In a robot joint, this part takes the torque from a strain wave gear's cup and hands it to the next link. Depths count from its output face. The link has a 12 mm pilot bore, and six 3.4 mm holes on a 27 mm circle, with one 2.5 mm dowel hole midway between two of them; its web is 4 mm thick. A crossed roller bearing, 25 x 41 x 8 mm, starts at 7 mm depth. Right behind it sits the cup's 4 mm boss, 29 mm across, with a 10 mm bore and six M3 holes on 19 mm. A fixed ring of 35.2 mm bore surrounds the part from 4.5 to 7 mm and must be sealed against chips. A 5 mm cable tube is held from behind, and wires pass through. Torque is 16 N m, at peak 19 N m, and the arm's weight adds 11 N m of tilt. We use 80 a year.

Only 4 mm of each M3 link screw finds thread here, so I choose 7075-T6 over a softer alloy. At peak the six cup screws carry 19 / (6 x 0.0095) = 333 N each, and the link screws 235 N.

Everything runs about one axis, which makes it a turned part. The 35 mm disc has a groove for an O-ring that seals in the fixed ring. The 25 mm hub is 7.9 mm long, so the 8 mm bearing stands 0.1 mm proud and the cup's boss clamps its inner ring. A 9.99 mm pilot behind the hub centres the cup.

The cable tube is bonded 8 mm deep into the pilot's end, and a 4.2 mm bore leads the wires on. One dowel sets the link's zero.

The part in CadQuery (millimetres):

```python
"""Large output flange."""

import cadquery as cq

PITCH = {2: 0.4, 2.5: 0.45, 3: 0.5, 4: 0.7, 5: 0.8, 6: 1, 8: 1.25}
LEAD_IN = 0.4
BOND = 0.02
NIP = 0.1
PIN = (2.5, 6)
PIN_TIGHT = -0.02
CABLE_TUBE = (5, 4)
CUP_PILOT_L = 3.5
CABLE_TUBE_IN = 8


def core(m):
    return round(m - PITCH[m], 2)


def thread(places, m, length):
    """Tapped holes for screws of the given length, along the normal of the places' workplane."""
    depth = length + 1.6 * PITCH[m]
    return places.circle(m / 2).extrude(depth).union(
        places.circle(core(m) / 2).extrude(depth + 2 * PITCH[m])
    )


cup_circle, cup_bore = 19, 10
bearing_bore, bearing_width = 25, 8
d, bearing_at, flange_circle = 35, 7, 27  # outside, height, bolt circle of the next link
case_m, cup_m = 3, 3  # threads of the case and the cup
PILOT = (12, 2)  # what the next link takes from the flange

boss_at = bearing_at + bearing_width
hub, under, end = bearing_bore, -bearing_at, NIP - boss_at
spigot, high = PILOT
spigot, groove, way, tube = spigot - 0.02, under + 0.7, CABLE_TUBE[1] + 0.2, CABLE_TUBE[0] + BOND
pilot, tip = cup_bore - 0.01, -boss_at - CUP_PILOT_L  # the pilot centres the flexspline
stop = CABLE_TUBE_IN + tip

# (diameter, z) points
profile = [
    (way, high - LEAD_IN),
    (way + 2 * LEAD_IN, high),
    (spigot - 2 * LEAD_IN, high),
    (spigot, high - LEAD_IN),
    (spigot, 0),
    (d, 0),
    (d, groove + 1.3),
    (d - 1.4, groove + 1.3),
    (d - 1.4, groove),
    (d, groove),
    (d, under + 0.2),
    (hub + 4, under + 0.2),
    (hub + 4, under),
    (hub, under),
    (hub, end + LEAD_IN),
    (hub - 2 * LEAD_IN, end),
    (pilot, end),
    (pilot, tip + LEAD_IN),
    (pilot - 2 * LEAD_IN, tip),
    (tube, tip),
    (tube, stop),
    (way, stop),
]
flange = (
    cq.Workplane("XZ")
    .polyline([(diameter / 2, z) for diameter, z in profile])
    .close()
    .revolve(360, (0, 0, 0), (0, 1, 0))
)

cup_places = cq.Workplane("XY", origin=(0, 0, -boss_at - 4)).polarArray(cup_circle / 2, 0, 360, 6)
flange = flange.cut(thread(cup_places, cup_m, 10))

# the pin sets the next link's zero
pin_hole = (
    cq.Workplane("XY")
    .center(flange_circle / 2, 0)
    .circle((PIN[0] + PIN_TIGHT) / 2)
    .extrude(-(PIN[1] / 2 + 1))
)
flange = flange.cut(pin_hole)

output_places = cq.Workplane(
    cq.Plane(origin=(0, 0, 4), xDir=(1, 0, 0), normal=(0, 0, -1))
).polarArray(flange_circle / 2, 30, 360, 6)
flange = flange.cut(thread(output_places, case_m, 8))

result = flange
```
